- Keeps hands and clothing off the turning couplings either side of a mulcher's central gearbox.
- Datum: the cross shaft's axis at the gearbox's centre. x forward, y along the shaft, z up.
- Couplings: 104 mm across, 955 rpm, from the gearbox out to the outer gear cases, whose faces stand at y = ±245.
- Gearbox top: flat, z = 88, four M10 threads on a 96 mm square, and an oil filler with a 24 mm hexagon in the middle.
- Oil level plug: on the rear, z = -18.
- A 126 mm round nose leaves the gearbox forward along x, out to x = 135.
- A flat platform lies at z = -201. On it the gearbox stands on a bridge 136 mm wide, out to y = ±176, with its top at z = -88.
- Bearing caps: 112 mm round and 10 mm thick, at both ends of each coupling, on the gearbox's faces at y = ±102 and on the outer cases' faces.
- Oil checks without removal. Outdoor use.
- 150 a year.

One sheet folded into a U over the gearbox covers both couplings from above, front and rear, and uses the threads already in its top. I take 3 mm S235, laser cut with all its openings and bent twice.

It is 456 mm long, which leaves 17 mm to each outer case, and 208 mm wide, well clear of the 104 mm couplings. The front leg hangs 185 mm, to z = -94. The rear one is 146 mm, just past the couplings' lowest point; kept short, it clears the press brake's ram during the second bend.

- **Front:** a 140 mm wide notch, open below, lets the guard drop over the nose with 7 mm all round.
- **Top:** four 11 mm holes, and a 40 mm one for the filler.
- **Rear:** a 36 mm hole reaches the level plug.

It is powder coated all over. The underside stays open towards the platform, and a hand gets in there: beyond the bridge, 146 mm are free below the rear leg and 107 mm below the front one, and the couplings turn only 49 mm inside the legs. Fingers also pass the 17 mm at each end. The sheet alone does not keep hands off the couplings.

So each coupling needs a fixed sleeve as well: two half-shells of 2 mm S235, powder coated too, 112 mm in bore and 142 mm long, held on the bearing caps by a hose clamp 9 mm wide at each end. They go on from front and rear before the sheet, leave 4 mm round the coupling and close it on every side. The 2 mm joints between the halves let the clamps draw them tight. One joint lies on top, under the sheet, and the other at the bottom, where it drains water.

The half-shells are pieces of their own, four alike to a machine, and I ask their designer for them to these sizes. The sheet is drawn to suit: it leaves 43 mm beside the sleeves and 30 mm above them for the clamps' screws. The mulcher must not run without the sleeves. The program below builds the sheet.

The part in CadQuery (millimetres):

```python
"""Shaft guard."""

import cadquery as cq

CLEAR = {6: 6.6, 8: 9, 10: 11, 12: 13.5, 16: 17.5}
LEVEL_PLUG_AT = (-66, -18)
DRAIN_HOLE = 36
CENTRE_Z = 88
COLUMN_PITCH = 96
GUARD_X, GUARD_Y, GUARD_H, GUARD_T, GUARD_R, GUARD_NOTCH_R, GUARD_HOLE = 104, 228, 185, 3, 3, 70, 40
GUARD_REAR_LEG = 140  # clears the press brake's ram

outer_r = GUARD_R + GUARD_T
inner_x = GUARD_X - GUARD_T
bend_x = GUARD_X - outer_r
top = CENTRE_Z + GUARD_T
bend_z = top - outer_r

p = (
    cq.Workplane("XZ")
    .moveTo(GUARD_X, top - GUARD_H)
    .lineTo(GUARD_X, bend_z)
    .tangentArcPoint((-outer_r, outer_r))
    .lineTo(-bend_x, top)
    .tangentArcPoint((-outer_r, -outer_r))
    .lineTo(-GUARD_X, bend_z - GUARD_REAR_LEG)
    .lineTo(-inner_x, bend_z - GUARD_REAR_LEG)
    .lineTo(-inner_x, bend_z)
    .tangentArcPoint((GUARD_R, GUARD_R))
    .lineTo(bend_x, CENTRE_Z)
    .tangentArcPoint((GUARD_R, -GUARD_R))
    .lineTo(inner_x, top - GUARD_H)
    .close()
    .extrude(GUARD_Y, both=True)
)

p = p.cut(
    cq.Workplane("XY")
    .rarray(COLUMN_PITCH, COLUMN_PITCH, 2, 2)
    .circle(CLEAR[10] / 2)
    .extrude(GUARD_H)
)
p = p.cut(cq.Workplane("XY").circle(GUARD_HOLE / 2).extrude(GUARD_H))

drain = (
    cq.Workplane("YZ", origin=(-GUARD_X, 0, LEVEL_PLUG_AT[1]))
    .circle(DRAIN_HOLE / 2)
    .extrude(2 * GUARD_T)
)
p = p.cut(drain)  # reaches the level plug

notch = (
    cq.Workplane("YZ", origin=(0, 0, -GUARD_H / 2))
    .slot2D(GUARD_H + 2 * GUARD_NOTCH_R, 2 * GUARD_NOTCH_R, 90)
    .extrude(2 * GUARD_X)
)
p = p.cut(notch)

result = p
```
